- Lies between the back of a small brushed motor and a circuit board, inside a closed servo case.
- Must keep the metal can off the board electrically, at up to 7.4 V, and lead the motor's heat to a temperature sensor on the board.
- Motor back: flat to 15 mm diameter. Centred on it is a boss of 4.4 mm diameter, 0.3 mm high, which may not touch the board.
- Two solder tabs, each 1 x 0.3 mm (x by y), pass from the motor into the board at (3.2, 5.5) and (3.2, -5.5) mm from the motor's axis.
- The gap should stay under 0.8 mm, as height is short.
- Air round the servo reaches 50 °C, and the motor runs much hotter.
- 100,000 a year.

Heat and insulation together point to heat-conducting silicone sheet. It is soft enough to lie flat on both faces, and a flat shape can be cut from it with a simple steel-rule die.

I take 0.5 mm sheet. It stands 0.2 mm above the motor's boss, so the boss stays clear of the board, and it is still thin enough to pass heat well. The disc is 15 mm across and uses the whole flat of the motor's back. A 4.6 mm hole clears the boss by 0.1 mm all round.

The tabs stand 6.36 mm from the axis. Holes for them would leave weak slivers at the rim, so I cut two straight flats at 5.4 mm, square to the direction of each tab. They leave about 0.6 mm to the metal.

CAD program (OpenSCAD, mm):

```openscad
// Motor pad.

$fn = 96;

MOTOR_TABS = [[3.2, -5.5], [3.2, 5.5]];  // both on one side of its axis, so the board goes on one way only

// insulates the motor from the board, and leads its heat to the thermistor
PAD_D = 15;
PAD_HOLE = 4.6;
PAD_T = 0.5;
PAD_FLAT = 5.4;

module pad() {
    linear_extrude(PAD_T)
        difference() {
            circle(d = PAD_D);
            circle(d = PAD_HOLE);
            for (p = MOTOR_TABS)  // a flat clears each tab
                rotate(atan2(p.y, p.x))
                    translate([PAD_FLAT, -PAD_D / 2])
                        square(PAD_D);
        }
}

pad();
```
